Needed: the small gear that turns a robot's sensor head, fitted on a gearmotor's shaft. All heights are from the motor's mounting face.

- Driven gear: module 1.5, 20 degrees, 80 teeth, aluminium, teeth from 15.3 to 31.3 mm. The centre distance is 75 mm.
- Shaft: 8 mm, 27 mm long, with a flat 3.5 mm from its axis from 5 mm upward.
- The motor hangs under a 6 mm floor with a 25 mm hole round the shaft. Above the floor, four screw heads reach up to 10 mm, and their inner sides lie 14 mm from the shaft's axis.
- Ceiling: 36 mm. The floor is unscrewed from below, and comes down with the motor and the small gear on it.
- Torque: 1.2 N m continuous, 2.25 N m peak, both ways, at up to 60 rpm.
- It must come off the shaft for service.
- Indoors, lightly greased. 20 a year.

The centre distance settles the teeth: 2 x 75 / 1.5 - 80 = 20. At the peak of 2.25 N m the tooth force is 2.25 / 0.015 = 150 N, which is light. The small gear still turns four times for each turn of the large one, so it gets the harder material: 42CrMo4 bar, turned, reamed and hobbed.

The teeth are 18 mm wide, so they can overlap the driven gear by 1 mm at each side, and small height errors don't matter. They are thinned by 0.08 mm for backlash.

Their tips are 33 mm across and would foul the screw heads lower down. So a hub 20 mm in diameter and 10 mm long carries the teeth above them, and passes the floor's hole.

An M5 set screw in the hub bears on the shaft's flat. At peak torque its edge, about 1.7 mm off centre, takes 1.3 kN. The gear must rise 22.7 mm to leave the shaft, and has only 3.7 mm below the ceiling, so motor and floor come down first. Then it comes off with one key.

CAD program (CadQuery, mm):

```python
"""Pinion. A set screw in its hub bears on the motor shaft's flat.

z = 0 is the hub's lower end, 4.3 mm above the motor's mounting face.
"""

from math import acos, cos, pi, radians, sin, tan
import cadquery as cq

LEAD_IN = 0.5
MODULE = 1.5
PINION_TEETH = 20
BACKLASH = 0.08
MOTOR_SHAFT_D = 8
PINION_HUB_D, PINION_HUB, PINION_W = 20, 10, 18


def gear_outline(plane, teeth):
    """Involute teeth of 20 degrees, one of them on +x."""
    pitch_r = MODULE * teeth / 2
    base_r, root_r, tip_r = pitch_r * cos(radians(20)), pitch_r - 1.25 * MODULE, pitch_r + MODULE
    involute = lambda r: tan(acos(base_r / r)) - acos(base_r / r)
    half = lambda r: (pi * MODULE / 2 - BACKLASH) / (2 * pitch_r) + involute(pitch_r) - involute(r)
    spot = lambda r, a: (r * cos(a), r * sin(a))
    step = 2 * pi / teeth
    outline = plane.moveTo(*spot(root_r, half(base_r) - step))
    for k in range(teeth):
        a = k * step
        outline = (
            outline.lineTo(*spot(root_r, a - half(base_r)))
            .lineTo(*spot(base_r, a - half(base_r)))
            .threePointArc(spot(pitch_r, a - half(pitch_r)), spot(tip_r, a - half(tip_r)))
            .lineTo(*spot(tip_r, a + half(tip_r)))
            .threePointArc(spot(pitch_r, a + half(pitch_r)), spot(base_r, a + half(base_r)))
            .lineTo(*spot(root_r, a + half(base_r)))
        )
    return outline.close()


hub = cq.Workplane("XY").circle(PINION_HUB_D / 2).extrude(PINION_HUB).faces("<Z").edges().chamfer(LEAD_IN)
gear = gear_outline(cq.Workplane("XY", origin=(0, 0, PINION_HUB)), PINION_TEETH).extrude(PINION_W)
bore = cq.Workplane("XY").circle(MOTOR_SHAFT_D / 2).extrude(PINION_HUB + PINION_W)
set_screw = cq.Workplane("YZ", origin=(0, 0, PINION_HUB / 2)).circle(5 / 2).extrude(PINION_HUB_D / 2)

result = (
    hub.union(gear)
    .cut(bore)
    .faces("<Z")
    .edges(cq.selectors.RadiusNthSelector(0))
    .chamfer(LEAD_IN)
    .cut(set_screw)
)
```
